One fastener holds a gripper's aluminium piston on its hollow steel rod, and it has to be low. Take the piston's clamping face as zero.

The rod has an M22 x 1 male thread from 0.8 mm up to its end at 6 mm, and nothing may block its bore. The clamping face lies in a recess 33 mm in diameter and 2.3 mm deep, round a 24 mm bore. With the piston at the end of its stroke, a fixed cover and a tube flange stand at 7 mm.

At 0.8 MPa the air pulls the joint apart with up to 2,375 N on every closing stroke, millions of times, so the clamping must stay well above that. The tool can reach the joint only from above, along the axis. Surroundings are lightly greased and dry. 500 a year are needed.

With 7 mm of height and a tool that comes only from above, I use a round nut with four 2.5 mm holes on a 27 mm circle, for a pin socket.

It is 6 mm thick, level with the rod's end, which leaves 1 mm to the cover. The 32 mm outside diameter clears the recess by 0.5 mm all round and spreads the load on the aluminium.

Tightened to 30 N m, it clamps with roughly 30 / (0.2 × 0.022) = 6,800 N, nearly three times the air's pull. Medium locking compound keeps it there.

Free-cutting steel suits a small turned part with a fine thread. Thread and bearing face are cut in one chucking, so the nut presses evenly, and the surface is blackened.

CAD program (CadQuery, mm):

```python
"""Ring nut. M22 x 1, with holes for a pin socket, tightened to 30 N m with medium locking compound"""

import cadquery as cq

EDGE = 0.3
NUT_THREAD = 22
NUT_D, NUT_H = 32, 6
NUT_HOLES, NUT_HOLE_D, NUT_HOLE_AT = 4, 2.5, 13.5

result = (
    cq.Workplane("XY")
    .circle(NUT_D / 2)
    .extrude(NUT_H)
    .edges("%CIRCLE")
    .chamfer(EDGE)
    .faces(">Z")
    .workplane(origin=(0, 0, NUT_H))
    .hole(NUT_THREAD)
    .faces(">Z")
    .workplane(origin=(0, 0, NUT_H))
    .polarArray(NUT_HOLE_AT, 0, 360, NUT_HOLES)
    .hole(NUT_HOLE_D)
)
```
